One plate must carry both worm drives of a pan-tilt turret and set each worm to its wheel. Datum is the pan wheel's centre, 20 mm ahead of the plate's seat; the wheel is 63 mm across and 10 mm thick, with a 52 mm disc 16 mm above its middle. The worm tubes, with 29 mm pilots and flanges held by four M4 screws, pass through, seen from behind, at 38 mm left, level, and 48 mm right, 13 mm up, the second under the tilt wheel, whose axis is 51 mm up; NEMA 17 motors with 24 mm shafts sit in front at 56 mm either side, 45 mm down on the left and 35 mm on the right. The seats have M5 threads 72.5 mm either side at -2.5 and +67 mm and 4 mm dowels at +21 mm, inside a cast mouth 164 mm wide from -69 to +79 mm and 138 mm wide above that, up to +94 mm; a circuit board on a 124 x 34 mm pattern, 52 mm up, and an encoder reader on two M3 screws 28 mm apart, 27 mm right and 51 mm up, also mount here. The board's home sensor reaches in round the disc's edge, up to +23 mm, and two of the board's leads are tied down above it. A worm can thrust 1,790 N; 300 a year.

Worm thrust bends the plate out of its plane, so it is 10 mm 6061, laser-cut and then milled where position matters. The pan wheel and its disc reach through the plate's plane, so a stepped arch clears both; the 50 mm of plate above it ties the two legs together.

Each worm tube enters 8 mm away from mesh and slides along a milled slot that fits its pilot. The slot keeps the worm in the wheel's middle plane while the mesh is set. The motors' holes are slots too, with 2 mm of travel to tension the belts, and the legs are thinned by 4 mm from the front so that the shafts reach well into their pulleys.

One dowel sits in a round hole and the other in a slot, which locates the plate without fighting the casting. The outline stays 3 mm inside the rough mouth. A small upstand on the top edge is tapped for two cable ties.

The model, in CadQuery:

```python
"""Gear plate, seen from behind with y up. z = 0 is its front, which seats on the body; the pan wheel's centre lies at (0, 155, -20)."""

from math import copysign, sqrt
import cadquery as cq

TILT_Z = 206
CLEAR = {3: 3.4, 4: 4.5, 5: 5.5, 8: 9}
DEEP = {"spindle": 11, "cover": 14, "gear plate": 14, "cradle": 15.5, "cap": 12, "foot": 9.5, "shield": 8.5, "sheet": 6.5, "tray": 9.5, "riser": 12.5, "laser": 8, "clamp": 13, "reader": 8}  # blind tapped holes, by what they hold
DOWEL_OUT = 5
DOWEL_FIT = 4.02
TIE_REACH = 7
PAN_BEARING = (30, 55, 13)
PAN_BEARING_Z = 78
PAN_SPAN = 45
PAN_SHOULDER = PAN_BEARING_Z + PAN_SPAN + PAN_BEARING[2]
MOUTH_Y = 82
LOBE_D = 16
COVER_SCREWS = [(side * 77, z) for side in (-1, 1) for z in (78, 242)]
MODULE = 1
WHEEL_TEETH = 60
WORM_PD = 16
CENTRES = (MODULE * WHEEL_TEETH + WORM_PD) / 2
WHEEL_FACE = 10
WHEEL_L = 21
SPACER_L = 14
PAN_WHEEL_Z, TILT_WHEEL_Y = PAN_SHOULDER + SPACER_L + WHEEL_FACE / 2, 48
GEAR_PLATE_T = 10
MOTOR_STEP = 4
POST_Y, POST_Z, DOWEL_Z, DOWEL_PLAY, PLATE_BORE = 72.5, (152.5, 222), 176, 1.5, (9.5, 5.3)
GEAR_PLATE_SCREWS = [(side * POST_Y, z) for side in (-1, 1) for z in POST_Z]
PLATE_DOWELS = [(side * POST_Y, DOWEL_Z) for side in (-1, 1)]
CAST_CLEAR = 3  # between the gear plate and the mouth, which stays as cast
PLATE_Y, PLATE_Z = MOUTH_Y - CAST_CLEAR, (COVER_SCREWS[0][1] + LOBE_D / 2 + CAST_CLEAR, COVER_SCREWS[1][1] - LOBE_D / 2 - CAST_CLEAR)
PLATE_ARCH = ((20, 181), (29, 163))  # half width and height, over the flag and over the wheel
UPSTAND_Y, UPSTAND_TOP = (-27, 13), 239
CARRIER_PILOT = 29
MESH_SLOT = 1.5
LIFT_OUT = 8
CARRIER_SCREWS = [(side * u, side * 19) for side in (-1, 1) for u in (0, 9)]  # toward the wheel and across; they lie clear of both belts
BELT_CENTRES = 48.6
MOTOR_S = 42.3
MOTOR_HOLES = 31
MOTOR_PILOT = 22
MOTOR_Y = 56
PAN_WORM, TILT_WORM = (-CENTRES, PAN_WHEEL_Z), (TILT_WHEEL_Y, TILT_Z - CENTRES)  # x and y on the plate
PAN_MOTOR, TILT_MOTOR = [(y, worm[1] - sqrt(BELT_CENTRES**2 - (y - worm[0]) ** 2)) for y, worm in ((-MOTOR_Y, PAN_WORM), (MOTOR_Y, TILT_WORM))]
TENSION_SLOT = 2
ENCODER_W = 10
READER_SCREWS = 28
TILT_COLLAR_Y = TILT_WHEEL_Y + WHEEL_FACE / 2 - WHEEL_L - ENCODER_W
ENCODER_Y = TILT_COLLAR_Y + ENCODER_W / 2
DRIVE_BOARD_Z = 207
DRIVE_HOLES = (124, 34)
PLUG_SERIES = {"XH": (2.5, 3, (2.4, 9, 6.1)), "PH": (2, 2, (1.9, 7.6, 4.8))}  # JST: pitch, how far the plug stands out, and the socket's width beyond its ways, depth and height
XH4, XH5, PH4, PH5 = [(series, ways) for series in PLUG_SERIES for ways in (4, 5)]
DRIVE_PLUGS = {"pan": (-51, 22, 0, XH4), "head": (-22, 22, 0, PH4), "supply": (0, 22, 0, XH5), "encoder": (ENCODER_Y, 22, 0, PH4), "tilt": (51, 22, 0, XH4)}


def rounded(corners):
    """An outline through corners (x, y, radius), ready to extrude."""
    wire = cq.Wire.makePolygon([cq.Vector(x, y, 0) for x, y, _ in corners], close=True)
    for x, y, radius in corners:
        if radius:
            corner = min(wire.Vertices(), key=lambda v: (v.Center() - cq.Vector(x, y, 0)).Length)
            wire = wire.fillet2D(radius, [corner])
    return cq.Workplane(obj=wire).toPending()


def mirrored(half):
    """The corners of an outline that is symmetric about y, from those of its right half."""
    return [*half, *((-x, y, r) for x, y, r in reversed(half))]


def grid(x, y):
    return [(i * x / 2, j * y / 2) for i in (-1, 1) for j in (-1, 1)]


CARRIER_SEATS = [cq.Location((*PAN_WORM, 0)), cq.Location((*TILT_WORM, 0), (0, 0, 1), 90)]  # on the gear plate, x toward the wheel
CARRIER_HOLES = [(place * cq.Location((*p, 0))).toTuple()[0][:2] for place in CARRIER_SEATS for p in CARRIER_SCREWS]
MOTOR_SCREWS = [(y + out * copysign(MOTOR_HOLES / 2, y), z + up * MOTOR_HOLES / 2) for y, z in (PAN_MOTOR, TILT_MOTOR) for out, up in ((1, -1), (1, 1), (-1, -1))]
READER_HOLES = [(ENCODER_Y, TILT_Z + side * READER_SCREWS / 2) for side in (-1, 1)]
DRIVE_POSTS = [(x, DRIVE_BOARD_Z + y) for x, y in grid(*DRIVE_HOLES)]
UPSTAND_EDGE = cq.Plane(origin=(0, UPSTAND_TOP, GEAR_PLATE_T / 2), xDir=(0, 0, 1), normal=(0, 1, 0))
PLATE_TIES = [(0, DRIVE_PLUGS[lead][0] + TIE_REACH) for lead in ("supply", "head")]


def gear_plate_blank():
    """A deep bridge over the pan wheel joins two legs."""
    (low, high), ((narrow, arch), (wide, shoulder)), (left, right) = PLATE_Z, PLATE_ARCH, UPSTAND_Y
    blank = rounded(mirrored([(narrow, arch, 6), (narrow, shoulder, 3), (wide, shoulder, 2), (wide, low, 3), (PLATE_Y, low, 4), (PLATE_Y, high, 4)])).extrude(GEAR_PLATE_T)
    upstand = rounded([(left, high - 1, 0), (left, UPSTAND_TOP, 2), (right, UPSTAND_TOP, 2), (right, high - 1, 0)]).extrude(GEAR_PLATE_T)  # it anchors the supply and head leads
    return blank.union(upstand)


def guide_slots():
    """A carrier goes in beside its wheel, and its pilot then slides along this slot into mesh. The pan slot opens into the arch."""
    return [
        cq.Workplane(cq.Plane(place))
        .center((beyond - LIFT_OUT) / 2, 0)
        .slot2D(LIFT_OUT + beyond + CARRIER_PILOT, CARRIER_PILOT)
        .extrude(GEAR_PLATE_T)
        for place, beyond in zip(CARRIER_SEATS, (CENTRES - PLATE_ARCH[0][0], MESH_SLOT))
    ]


def motor_steps():
    """Both legs are thinned from the front, so that the motors' shafts reach well into their pulleys."""
    reach = (MOTOR_S + TENSION_SLOT + 1) / 2
    return (
        cq.Workplane()
        .pushPoints([(x, y - 15 / 2) for x, y in (PAN_MOTOR, TILT_MOTOR)])
        .rect(2 * (reach + 14), 2 * reach + 15)
        .extrude(MOTOR_STEP)
        .edges("|Z")
        .fillet(8)
    )


MOTOR_SLOTS = [((PAN_MOTOR, TILT_MOTOR), MOTOR_PILOT + 0.2), (MOTOR_SCREWS, CLEAR[3])]

front = cq.Workplane("XY")
top = cq.Workplane("XY", origin=(0, 0, GEAR_PLATE_T))

plate = gear_plate_blank()
for guide in guide_slots():
    plate = plate.cut(guide)
plate = plate.cut(motor_steps())

# Each motor slides along its slots to tension its belt.
for points, width in MOTOR_SLOTS:
    plate = plate.copyWorkplane(top).pushPoints(points).slot2D(TENSION_SLOT + width, width, 90).cutBlind(-GEAR_PLATE_T)

plate = plate.copyWorkplane(top).pushPoints(GEAR_PLATE_SCREWS).cboreHole(CLEAR[5], *PLATE_BORE)
for points, d in ((CARRIER_HOLES, 4), (DRIVE_POSTS, 3), (READER_HOLES, CLEAR[3])):
    plate = plate.copyWorkplane(top).pushPoints(points).hole(d)

# The dowel on the pan side only keeps the plate level; the other lies in a reamed hole.
plate = plate.copyWorkplane(front).pushPoints(PLATE_DOWELS[:1]).slot2D(DOWEL_PLAY + DOWEL_FIT, DOWEL_FIT).cutBlind(DOWEL_OUT + 1)
plate = plate.copyWorkplane(front).pushPoints(PLATE_DOWELS[1:]).circle(DOWEL_FIT / 2).cutBlind(DOWEL_OUT + 1)

plate = plate.copyWorkplane(cq.Workplane(UPSTAND_EDGE)).pushPoints(PLATE_TIES).hole(3, DEEP["sheet"])

result = plate
```
